This piece joins a motor's outer magnet ring to its shaft line; from its front end, z = 0, it runs in a 12 mm bore bearing at z = 1.9 to 8.9 with a snap ring in front, and takes a sun gear's 5.02 mm shank, 10 mm long. A steel ring of 84 mm bore presses on at z = 6.7 to 10.8, and 42 magnets, 5 mm wide at the bore and 5.17 mm at the back, end at z = 6.7 in front of it and need even spacing round an 81 mm stator. The rear end, z = 18.8, carries a plastic pinion of 8 mm bore with a flat 3.7 mm from the axis, 4.5 mm long, and a 4 × 2 mm sensor magnet. Between them a fixed hub reaches z = 9.5 and a fixed boss comes forward to z = 12.1; it turns at up to 3,840 rpm with 2.1 N m at peak, from 0 °C upward, 1,000 a year.

Only 2.6 mm is free between the two fixed parts, so the disc is 1.6 mm thick, with 0.4 mm in front and 0.6 mm behind. Six spokes 6 mm wide carry the torque, and the windows between them save mass.

I use 7075-T6, turned and then milled. It is light, and being non-magnetic it doesn't short the sensor magnet's field. Journal, sun bore and magnet notches are cut in one set-up, so they share an axis.

The rim is 84.08 mm. Aluminium shrinks about 0.001 mm per kelvin more than the steel ring at this diameter, so the 0.08 mm press loses only 0.02 mm between 20 and 0 °C. The rim ends in a comb of 42 notches, each 5.2 mm wide, which spaces the magnets without a jig. A 14.4 mm shoulder and a groove for the snap ring locate the bearing.

The model, in FreeCAD:

```python
"""Rotor cage."""

import FreeCAD as App
import Part
from FreeCAD import Vector
from math import asin, cos, degrees, hypot, radians, sin, tan

LEAD = 0.3  # lead-in chamfer
BREAK = 0.2  # broken edge
BOND = 0.03  # play of a bearing's ring that is set in retaining compound
DRILL_POINT = 140
HUB_BEARING = (12, 21, 7)  # 3801-2RS, sealed, two rows of balls in angular contact: bore, outside, width
HUB_SHOULDER_D = 14.4
HUB_JOURNAL_D = HUB_BEARING[0] - BOND
SHAFT_RING = (11.4, 14, 1)  # snap ring SW 12: groove, outside, thickness
RING_PLAY = 0.06  # of a snap ring in its groove
DOWEL_PROUD, FLANGE_PROUD = 3.2, 1
RING_L = 14.7
RETAINER_T = 6.3
NECK_H = 11.7
CASE_H = 23
GEAR_ROOM = 18.1
HUB_SUNK = 2.1
STATOR_SEAT = 17  # the stator's front end, from the housing's front face
HOUSING_H = NECK_H + CASE_H
STACK = 8
POLES = 42
ROTOR_NECK_D = 86
ROTOR_SEAT_D = 84
CAGE_NOSE, CAGE_SHOULDER, CAGE_DISC_T = 1.9, 1, 1.6
CAGE_RIM_BORE, CAGE_LIP = 82, 0.7
NOTCH_W, FINGER_L, NOTCH_PLAY = 5.2, 1.5, 0.1  # the rim ends in a comb that spaces the magnets
SPOKES, SPOKE_W, WINDOW_FROM, WINDOW_TO, WINDOW_CORNER = 6, 6, 13, 39, 3.5
STUB_D, STUB_FLAT, STUB_COLLAR_D = 8, 3.7, 10
SHANK_D, SHANK_L, SHANK_DRILLED = 5, 10, 12  # the first sun in the cage
WARM_PRESS = 0.08  # of ring and pinion on the cage, which expands at another rate
PLATE_T = 1.3
PINION_L = 4.5
SENSOR_MAGNET, SENSOR_POCKET_D, SENSOR_GAP, SENSOR_CHIP = (4, 2), 4.05, 1, (3, 3, 0.9)
BOARD_RISE = 3
Z_FLANGE = DOWEL_PROUD
Z_RETAINER = Z_FLANGE + FLANGE_PROUD
Z_RING = Z_RETAINER + RETAINER_T
Z_HOUSING = Z_RING + RING_L
Z_PLATE = Z_HOUSING + HOUSING_H
Z_CAP = Z_PLATE + PLATE_T
Z_BOARD = Z_CAP + BOARD_RISE
Z_ROTOR_BEARING = Z_HOUSING + GEAR_ROOM + HUB_SUNK
Z_CAGE = Z_ROTOR_BEARING - CAGE_NOSE
Z_STATOR = Z_HOUSING + STATOR_SEAT
Z_SENSOR_FACE = Z_BOARD - SENSOR_CHIP[2] - SENSOR_GAP
CAGE_JOURNAL = CAGE_NOSE + HUB_BEARING[2]
CAGE_DISC = CAGE_JOURNAL + CAGE_SHOULDER
CAGE_BACK = CAGE_DISC + CAGE_DISC_T
CAGE_FINGERS, CAGE_NOTCH = Z_STATOR + STACK - FINGER_L - Z_CAGE, Z_STATOR + STACK + NOTCH_PLAY - Z_CAGE
CAGE_H = Z_SENSOR_FACE - Z_CAGE


def polar(r, angle):
    return r * cos(radians(angle)), r * sin(radians(angle))


def point_depth(d):
    return d / 2 / tan(radians(DRILL_POINT / 2))


SHAFT_GROOVE = (CAGE_NOSE - SHAFT_RING[2] - RING_PLAY, CAGE_NOSE)
CAGE_HUB = [(HUB_JOURNAL_D, 0, LEAD), (HUB_JOURNAL_D, CAGE_JOURNAL), (HUB_SHOULDER_D, CAGE_JOURNAL), (HUB_SHOULDER_D, CAGE_DISC)]
CAGE_RECESS = [(CAGE_RIM_BORE, CAGE_DISC), (CAGE_RIM_BORE, CAGE_FINGERS)]
CAGE_OUTSIDE = [(ROTOR_SEAT_D + WARM_PRESS, CAGE_FINGERS, LEAD), (ROTOR_SEAT_D + WARM_PRESS, CAGE_BACK - CAGE_LIP), (ROTOR_NECK_D, CAGE_BACK - CAGE_LIP), (ROTOR_NECK_D, CAGE_BACK, BREAK)]
CAGE_STUB = [(STUB_COLLAR_D, CAGE_BACK), (STUB_COLLAR_D, CAGE_H - PINION_L), (STUB_D + WARM_PRESS, CAGE_H - PINION_L), (STUB_D + WARM_PRESS, CAGE_H, LEAD)]
CAGE_MAGNET = [(SENSOR_POCKET_D, CAGE_H, BREAK), (SENSOR_POCKET_D, CAGE_H - SENSOR_MAGNET[1]), (0, CAGE_H - SENSOR_MAGNET[1])]


def chamfered(corners):
    """The (radius, z) points of a profile, with its chamfers cut."""
    points, out = [(c[0] / 2, c[1]) for c in corners], []
    for k, (corner, (r, z)) in enumerate(zip(corners, points)):
        if len(corner) < 3:
            out.append((r, z))
            continue
        for r1, z1 in (points[k - 1], points[(k + 1) % len(points)]):
            share = corner[2] / hypot(r1 - r, z1 - z)
            out.append((r + (r1 - r) * share, z + (z1 - z) * share))
    return out


def half_section(corners):
    """A closed profile in the XZ plane, to be revolved about Z."""
    points = [Vector(r, 0, z) for r, z in chamfered(corners)]
    return Part.Face(Part.makePolygon(points + points[:1]))


def ring_section(bore, outside, z0, z1):
    return half_section([(bore, z0), (outside, z0), (outside, z1), (bore, z1)])


def revolved(section):
    return section.revolve(Vector(0, 0, 0), Vector(0, 0, 1), 360)


def blind_hole(d, depth, drill_d, drilled, lead=LEAD):
    """What a spot drill, a drill and a tap or reamer take out, from z = 0 upward."""
    return revolved(half_section([(0, 0), (d + 2 * lead, 0), (d, lead), (d, depth), (drill_d, depth), (drill_d, drilled), (0, drilled + point_depth(drill_d))]))


def cage_window():
    """The opening between two spokes, centred on +x."""
    arcs = []
    for r in (WINDOW_FROM, WINDOW_TO):
        half = 180 / SPOKES - degrees(asin(SPOKE_W / 2 / r))
        arcs.append([Vector(*polar(r, angle), CAGE_DISC) for angle in (-half, 0, half)])
    inner, outer = arcs
    outline = Part.Wire([
        Part.Arc(*inner).toShape(),
        Part.LineSegment(inner[2], outer[2]).toShape(),
        Part.Arc(*reversed(outer)).toShape(),
        Part.LineSegment(outer[0], inner[0]).toShape(),
    ])
    window = Part.Face(outline).extrude(Vector(0, 0, CAGE_DISC_T))
    corners = [e for e in window.Edges if e.BoundBox.ZLength > CAGE_DISC_T / 2]
    return window.makeFillet(WINDOW_CORNER, corners)


def polar_copies(shape, count):
    return [shape.rotated(Vector(0, 0, 0), Vector(0, 0, 1), k * 360 / count) for k in range(count)]


cage = revolved(half_section([(0, 0), *CAGE_HUB, *CAGE_RECESS, *CAGE_OUTSIDE, *CAGE_STUB, *CAGE_MAGNET]))
cage = cage.cut(revolved(ring_section(SHAFT_RING[0], SHAFT_RING[1], *SHAFT_GROOVE)))
cage = cage.cut(blind_hole(SHANK_D, SHANK_L + 1, SHANK_D - 0.2, SHANK_DRILLED))

# a notch for each magnet
notch = Part.makeBox(NOTCH_W, NOTCH_W, CAGE_NOTCH, Vector(CAGE_RIM_BORE / 2 - NOTCH_W / 2, -NOTCH_W / 2, 0))
cage = cage.cut(polar_copies(notch, POLES))

cage = cage.cut(polar_copies(cage_window(), SPOKES))

# flat for the encoder pinion
flat = Part.makeBox(STUB_D, STUB_D, PINION_L, Vector(STUB_FLAT, -STUB_D / 2, CAGE_H - PINION_L))
cage = cage.cut(flat)

result = cage.removeSplitter()
Part.show(result)
```
